A pump's oil tank, 270 long (x) and 240 wide (y), needs an outer skin to hold cooling water against its front, right end and part of its back. Sizes are in mm from the tank's centre and the skin's lower edge.

Posts of 20 diameter hold the skin 19 off the tank, in rows 89 and 175 up: at x = -45, 22 and 89 in front, y = -70, 0 and 70 on the end, x = 22 and 89 behind. Welded strips, 3 thick, close top and bottom; a divider runs at mid-height and stops 40 short of the skin's end behind the tank, where the water rises.

Water sockets with 25.6 spigots enter the front at x = 133, 24 up, and x = -88, 240 up. A 32.6 sight tube passes at x = 2, 201 up.

Keep right of x = -130 in front and x = -100 behind; a lug starts 268 up. Water reaches 4 bar. We build 600 a year.

The skin has to be watertight, weldable to the tank and stiff between its posts. One sheet of 3 mm mild steel, laser cut and bent four times, needs no corner welds. It is 264 mm high. Short returns at both ends meet the tank's walls and close the water space.

The front begins at x = -112. The back leg stops at x = -40, which keeps it shorter, so that it clears the press brake's ram.

The widest pitch is 86 mm, from a post row to a closing strip. By the stayed-plate rule the stress is 0.4 x 86² / (2.1 x 3²) = 157 MPa, two thirds of the steel's yield.

Two 26 mm holes locate the water sockets. They sit at opposite corners of the front, so that the water has to cross the jacket. The 35 mm hole leaves the sight tube 1.2 mm all round for the welded tank's tolerance.

The part in CadQuery (millimetres):

```python
"""Water jacket."""

import cadquery as cq

TANK_L = 270
TANK_W = 240
WALL, DRIVE_WALL = 6, 10
INSIDE_X = (DRIVE_WALL - WALL) / 2
SIGHT_X = INSIDE_X
SIGHT_Z = 341
SLEEVE_SPIGOT = 33
WATER_SPIGOT = 26
JACKET_OUT, JACKET_T, JACKET_START, JACKET_Z, JACKET_H = 22, 3, -112, 140, 264
JACKET_Y, JACKET_END = TANK_W / 2 + JACKET_OUT, TANK_L / 2 + JACKET_OUT
WATER_INSET = 24
WATER_IN = (JACKET_END - WATER_INSET, JACKET_Z + WATER_INSET)
WATER_OUT = (JACKET_START + WATER_INSET, JACKET_Z + JACKET_H - WATER_INSET)
JACKET_REAR = -40
SLEEVE_WAY = SLEEVE_SPIGOT + 2


def jacket_outline():  # the rear leg is the shorter, so that it clears the brake's ram
    start, rear, end, y, t = JACKET_START, JACKET_REAR, JACKET_END, JACKET_Y, JACKET_T
    outside = [(start, -TANK_W / 2), (start, -y), (end, -y), (end, y), (rear, y), (rear, TANK_W / 2)]
    inside = [
        (rear + t, TANK_W / 2), (rear + t, y - t), (end - t, y - t),
        (end - t, -y + t), (start + t, -y + t), (start + t, -TANK_W / 2),
    ]
    return outside + inside


front = cq.Workplane("XZ", origin=(0, -JACKET_Y, 0))
jacket = (
    cq.Workplane("XY")
    .polyline(jacket_outline())
    .close()
    .extrude(JACKET_H)
    # inside of the bends, then outside
    .edges("|Z")
    .filter(lambda e: abs(abs(e.Center().y) - (JACKET_Y - JACKET_T)) < 0.01)
    .fillet(JACKET_T)
    .edges("|Z and (<Y or >Y)")
    .fillet(2 * JACKET_T)
)
jacket = (
    jacket.copyWorkplane(front)
    .pushPoints([(x, z - JACKET_Z) for x, z in (WATER_IN, WATER_OUT)])
    .circle(WATER_SPIGOT / 2)
    .cutBlind(-JACKET_T)
)
jacket = (
    jacket.copyWorkplane(front)
    .pushPoints([(SIGHT_X, SIGHT_Z - JACKET_Z)])
    .circle(SLEEVE_WAY / 2)
    .cutBlind(-JACKET_T)
)

result = jacket
```
